Hang the free end of a drone's muffler from a carbon tube above it. The tube runs fore and aft, is 18 mm outside, and must not be drilled. Its axis, directly above the muffler's centreline and 90 mm from it, is the datum.

The muffler has an upright stub, 16 mm across with an M5 thread in its top. The stub's axis is 23 mm outboard of the datum, and its top 27 mm below. Insulating washers, 3 mm thick, go above and below your part at the screw. The tube ends 10 mm aft of the datum.

The muffler weighs 0.26 kg, and its other end hangs on a soft coupler. Allow 10 g of engine shaking, or 26 N, all on your part. The stub is hot, and the tube's resin should stay under about 70 °C. One per aircraft, 60 a year.

A clamp grips the tube without drilling it, and a foot reaches over the stub. Both fit one flat profile, milled from 10 mm 6061. That thickness ends 5 mm short of the tube's end.

The clamp is an 18.1 mm bore, slit 2.5 mm wide at the top, with an M3 screw across two ears. The ears point up, away from the heat.

A leg goes down from the clamp and turns outboard into a foot 6 mm thick. The foot's underside is 24 mm below the datum, which leaves exactly the 3 mm for the lower washer. A 5.5 mm hole takes the M5 screw.

The foot overhangs its leg by 10 mm to the screw. At 26 N up or down it bends with 26 × 10 / (10 × 6² / 6) = 4 MPa. Sideways, the 26 N pulls at the muffler's centreline, 69 mm below the middle of the foot. If the coupler gives no help, that bends the foot with 26 × 69 / (10 × 6² / 6) = 30 MPa. 6061-T6 endures about 95 MPa, so strength is no issue. Whether the tube stays under 70 °C has to be measured on a running engine.

CAD program (build123d, mm):

```python
"""Muffler hanger. Lies flat about the datum, with the tube along z: its y points up, its x inboard, and its foot reaches over the muffler's stub."""

from build123d import *

TUBE_PLAY, LEAD_IN = 0.1, 0.5  # of a seat over its carbon tube, and the chamfer at its mouth
BLOCK = 10
M3_CLEAR = 3.4
M5_CLEAR = 5.5
LEG_D = 18
LOW_X = 155
LOW_Z = 412
HANGER_EAR = -16
HANGER_JAW = 8
HANGER_SLIT = 2.5
STUB_X = -178
STUB_TOP = 388  # with the lower washer on it
STUB_FOOT = 6
CUT, BASE, X, Y, Z = Mode.SUBTRACT, (Align.CENTER, Align.CENTER, Align.MIN), Vector(1, 0, 0), Vector(0, 1, 0), Vector(0, 0, 1)
SIDES = (1, -1)


def rod(d, start, way, length, mode=Mode.ADD):
    """A round boss, or a hole, from a point along a direction."""
    with Locations(Plane(start, z_dir=way)):
        Cylinder(d / 2, length, align=BASE, mode=mode)


def mouth(d, start, way, size=LEAD_IN):
    """The lead-in of a bore that starts at a point and runs along a direction."""
    with Locations(Plane(start, z_dir=way)):
        Cone(d / 2 + size, d / 2 - size, 2 * size, align=BASE, mode=CUT)


STUB_AT = STUB_X + LOW_X, STUB_TOP - LOW_Z

(x, y), jaw = STUB_AT, HANGER_JAW
with BuildPart() as hanger:
    with BuildSketch() as outline:
        Polygon((jaw, 4 - HANGER_EAR), (-jaw, 4 - HANGER_EAR), (-jaw, 11), (-13, 5), (-13, y + STUB_FOOT), (x - 8, y + STUB_FOOT), (x - 8, y), (-8, y), (13, -5), (13, 5), (jaw, 11), align=None)
        fillet([v for v in outline.vertices() if v.X > x], 3.2)
        Circle((LEG_D + TUBE_PLAY) / 2, mode=CUT)
        Rectangle(HANGER_SLIT, 30, align=(Align.CENTER, Align.MIN), mode=CUT)
    extrude(amount=BLOCK / 2, both=True)
    for s in SIDES:
        mouth(LEG_D + TUBE_PLAY, (0, 0, s * BLOCK / 2), Z * -s)
    rod(M3_CLEAR, (0, -HANGER_EAR, 0), -X, jaw, CUT)
    rod(3, (0, -HANGER_EAR, 0), X, jaw, CUT)
    rod(M5_CLEAR, (x, y, 0), Y, STUB_FOOT, CUT)

result = hanger.part
```
